- Job: inside a hollow sliding arm, hold the M8 screw on which a belt pulley turns outside.
- The arm's hollow is 42 mm wide and 32 mm deep. The screw comes square through the middle of a 7 mm wall and reaches 13 mm past it.
- At the arm's upper end the screw's hole is a slot, 6 mm longer. Two M5 screws from the end cap, 12 mm either side of the middle and 7 mm from the wall's inner face, pull the nut along to tighten the belt.
- Load: up to 1.35 kN from the belt, 9 mm outside the wall.
- A spanner cannot reach inside.
- Four per robot, 800 a year.

The nut has to hold itself against turning. A block 38 mm wide and 20 mm high has a 43 mm diagonal, so in the 42 mm hollow it turns about 16 degrees and then jams on its corners. The 2 mm left at each side lets it slide freely.

It is 14 mm thick, which uses all 13 mm of the M8 screw and puts the two M5 threads in the middle of the thickness, 7 mm from the wall. Those threads run through the full 20 mm height, so the nut can be drawn up without losing hold.

Mild steel bar is sawn to length, drilled and tapped in a jig, and zinc plated. One shape serves both ends of the arm; at the lower end the M5 threads stay empty.

The part in build123d (millimetres):

```python
"""Axle nut."""

from functools import cache
from build123d import *

PITCH = {3: 0.5, 4: 0.7, 5: 0.8, 6: 1, 8: 1.25, 10: 1.5, 12: 1.75, 20: 1.5, 33: 1.5}
STAGE_VOID = (21, 16)
AXLE_NUT = (38, 14, 20)
AXLE_JACKS = (-12, 12)
AXLE_JACK_W = STAGE_VOID[1] - AXLE_NUT[1] / 2
FRONT = (0, -1, 0)
DOWN = (0, 0, -1)
CUT = Mode.SUBTRACT
STANDING = (Align.CENTER, Align.CENTER, Align.MIN)


def grid(xs=0, ys=0, zs=0):
    """Every point of a rectangular pattern; a plain number stands for one row."""
    xs, ys, zs = (v if hasattr(v, "__iter__") else (v,) for v in (xs, ys, zs))
    return [Vector(x, y, z) for x in xs for y in ys for z in zs]


def both(half, middle=0):
    return (middle - half, middle + half)


def facing(spots, way):
    return [Plane(spot, z_dir=way).location for spot in spots]


def slab(xs, ys, zs, mode=Mode.ADD):
    with Locations([tuple(sum(span) / 2 for span in (xs, ys, zs))]):
        Box(*(abs(b - a) for a, b in (xs, ys, zs)), mode=mode)


def rounds(d, spots, way, length, mode=Mode.ADD):
    with Locations(*facing(spots, way)):
        Cylinder(d / 2, length, align=STANDING, mode=mode)


def bores(d, spots, way, depth):
    rounds(d, spots, way, depth, CUT)


def taps(size, spots, way, depth, blind=False):
    """Tapped holes; a blind one is drilled three pitches deeper."""
    bores(size, spots, way, depth)
    if blind:
        bores(round(size - PITCH[size] + 0.01, 1), spots, way, depth + 3 * PITCH[size])


@cache
def make_axle_nut():
    """Lies against the inner face of the arm's 7 mm wall, at y = 16, and jams there after a slight turn. y counts from the middle of the hollow, and z runs up along the arm."""
    wide, thick, high = AXLE_NUT
    with BuildPart() as nut:
        slab(both(wide / 2), both(thick / 2, AXLE_JACK_W), both(high / 2))
        taps(8, grid(ys=STAGE_VOID[1]), FRONT, thick)
        taps(5, grid(AXLE_JACKS, AXLE_JACK_W, high / 2), DOWN, high)
    return nut.part


result = make_axle_nut()
```
